A robot's column carries an electronics board that reads the motors' position sensors. The board needs a sealed housing, set into the column's wall from outside.

Measured from the centre of the wall's opening, x along it:

- The opening is 224 × 116 mm with 26 mm corners. Four M6 threads lie round it at (±116, ±56). The body may reach 80 mm behind the wall's face; the cable glands may stand behind it.
- A flat steel lid, 248 × 128 × 4 mm, closes the front on a 2 mm rubber gasket. The same four screws hold it.
- The board is 180 × 72 mm, with M3 fixings at its corners (±85, ±31) and at (0, ±31) from its own centre. It stands on 10 mm posts.
- Seven screened cables come from behind through M12 × 1.5 glands, 15 mm across flats, with 8 mm of thread. Their screens must be earthed to the housing.
- IP65, in vibration and die spray.
- 400 a year.

The box has to be tight, conductive and deep, with threads in its floor. At 400 a year a sand casting in A356 gives that in one piece; a folded and welded box would have seams to seal.

The body is 220 × 112 mm at its mouth, which leaves 2 mm all round in the opening, and 70 mm deep. Its sides taper by 1.5° to leave the mould. Walls are about 5 mm. The floor is 10 mm, so that the glands' 8 mm threads are held over their full length.

The seven gland holes stand in one row, 38 mm below the middle and 22 mm apart, which leaves 7 mm between the glands' flats. I move the board's fixings 10 mm up, so its lower edge clears the gland holes by 6 mm and the cables can turn forward past it.

A 6 mm flange of 256 × 136 mm carries the four screw holes outside the mouth. Only the flange's front and the floor's outside are milled, as the gasket and the glands seal there. The gland seats stay free of paint for the screens. The flange's back stays bare too, and I ask the column's designer to mask the 256 × 136 mm of wall under it, as paint there would part the box from the column's earth. Grease keeps the spray out of that joint.

The four corner screws alone would not seal the lid to IP65. They stand 232 mm apart along the long sides. A gasket pressure of 0.5 MPa on the 13 mm rim is 6.5 N/mm, which would bow half the lid's width by about 3 mm between them, while the gasket is squeezed by only some 0.3 mm. So the flange has an M4 thread through it at (0, ±59), 1 mm clear of the body's side, for two M4 × 10 screws. They halve the span and cut the bow to a sixteenth, about 0.2 mm, so the gasket stays squeezed all round. I ask the designers of lid and gasket for 4.5 mm holes to match.

The part in CadQuery (millimetres):

```python
"""Resolver box."""

import math
import cadquery as cq


def corners_of(x, y):
    return [(x, y), (-x, y), (-x, -y), (x, -y)]


PITCH = {3: 0.5}
CLEARANCE = {6: 6.6}  # ISO 273


def oblong(width, length, radius):
    return cq.Sketch().rect(width, length).vertices().fillet(radius)


HATCH = oblong(256, 136, 10)
HATCH_SPOTS = corners_of(116, 56)
RDC_LENGTH, RDC_WIDTH, RDC_CORNER, RDC_DEPTH, RDC_WALL, RDC_FLOOR, RDC_FLANGE, RDC_STOCK = 220, 112, 24, 70, 5, 10, 6, 2  # the resolver board's sealed box
RDC_MOUTH = oblong(RDC_LENGTH - 2 * RDC_WALL, RDC_WIDTH - 2 * RDC_WALL, RDC_CORNER - RDC_WALL)
BOARD_SPOTS = corners_of(85, 31) + [(0, 31), (0, -31)]

# The casting, with its flange and underside machined flat
flange = cq.Workplane("XY").placeSketch(HATCH).extrude(RDC_FLANGE, taper=2)
body = (
    cq.Workplane("XY")
    .placeSketch(oblong(RDC_LENGTH, RDC_WIDTH, RDC_CORNER))
    .extrude(-RDC_DEPTH, taper=1.5)
)
cavity = (
    cq.Workplane("XY", origin=(0, 0, RDC_FLANGE + RDC_STOCK))
    .placeSketch(RDC_MOUTH)
    .extrude(-(RDC_FLANGE + RDC_STOCK + RDC_DEPTH - RDC_FLOOR), taper=1.5)
    .faces("<Z")
    .edges()
    .fillet(2)
)
box = flange.union(body).cut(cavity)

# Flange screws
box = box.cut(
    cq.Workplane("XY").pushPoints(HATCH_SPOTS).circle(CLEARANCE[6] / 2).extrude(RDC_FLANGE)
)

# Lid screws: these keep the lid from bowing off its gasket
box = box.cut(
    cq.Workplane("XY").pushPoints([(0, 59), (0, -59)]).circle(4 / 2).extrude(RDC_FLANGE)
)

# Board posts: a thread is drawn at its major diameter, over three pitches of core hole
radius, core, depth = 3 / 2, (3 - PITCH[3]) / 2, 4.5
floor = depth + 3 * PITCH[3]
post = (
    cq.Workplane("XZ")
    .polyline([
        (0, 0),
        (radius, 0),
        (radius, -depth),
        (core, -depth),
        (core, -floor),
        (0, -floor - 0.6 * core),
    ])
    .close()
    .revolve(360, (0, 0, 0), (0, 1, 0))
)
for x, y in BOARD_SPOTS:
    box = box.cut(post.translate((x, y + 10, RDC_FLOOR - RDC_DEPTH)))

# Cable glands
box = box.cut(
    cq.Workplane("XY", origin=(0, -38, -RDC_DEPTH))
    .pushPoints([(22 * k - 84, 0) for k in range(7)])
    .circle(12 / 2)
    .extrude(RDC_FLOOR)
)

result = box
```
